Two slotted aluminium posts, 20 mm square, carry the arm of a duct robot. Each stands on a 3 mm aluminium deck on a single central screw, so it could turn or lean. Design the piece that stops this.
- It works between the deck and the post's inner face, which has a central slot for M4 sliding nuts.
- Worst load: 150 N toward either side, 35 mm above the deck. The post's own screw takes the arm's fore-and-aft load.
- Free room: 25 mm inward from the post's face, and 11 mm forward of the post's centre line, where another bracket begins.
- Both fixings must be reachable with a hex key from above or from the inner side once the post stands.
- Dry, dusty air.
- 600 a year.

I use a 20 mm slice of 20 x 20 x 3 aluminium angle with one 4.5 mm hole in each leg. It is as wide as the post, which keeps it 1 mm clear of the next bracket.

If the bracket alone holds the post against an outward push, it tips about its far edge, 29.5 mm from the foot screw. That screw then pulls with 150 x 35 / 29.5 = 178 N. At the root of the foot, 6.5 mm away, this gives 1160 / 30 = 39 MPa. An inward push bends that root with the whole 5250 N mm, or 175 MPa, still under the 275 of 6061-T6.

The hole positions follow from the tools. The foot screw is 9.5 mm from the post and the upper screw 14 mm above the deck. The upper M4 button head stands out only 5.2 mm, so a key still passes it straight down to the foot screw.

The part in FreeCAD (millimetres):

```python
"""Post bracket."""

import FreeCAD as App
import Part
from FreeCAD import Vector

CLEAR = {3: 3.4, 4: 4.5, 5: 5.5, 6: 6.6}  # ISO 273, medium
RAIL = 20
POST_BRACKET, POST_BRACKET_T, POST_BRACKET_FOOT, POST_BRACKET_UP = 20, 3, 9.5, 14
FORE = Vector(0, 1, 0)


def drilled(shape, at, along, d, depth):
    return shape.cut(Part.makeCylinder(d / 2, depth, at, along))


def angle_bar(foot, leg, wall, length):
    """Stock angle along z, its heel on the axis and its foot along x."""
    points = [(0, 0), (foot, 0), (foot, wall), (wall, wall), (wall, leg), (0, leg), (0, 0)]
    section = Part.makePolygon([Vector(x, y, -length / 2) for x, y in points])
    return Part.Face(section).extrude(Vector(0, 0, length))


def make_post_bracket():
    bracket = angle_bar(POST_BRACKET, POST_BRACKET, POST_BRACKET_T, RAIL)
    bracket = drilled(bracket, Vector(POST_BRACKET_FOOT, 0, 0), FORE, CLEAR[4], POST_BRACKET_T)
    bracket = drilled(bracket, Vector(0, POST_BRACKET_UP, 0), Vector(1, 0, 0), CLEAR[4], POST_BRACKET_T)
    return bracket


result = make_post_bracket()
Part.show(result)
```
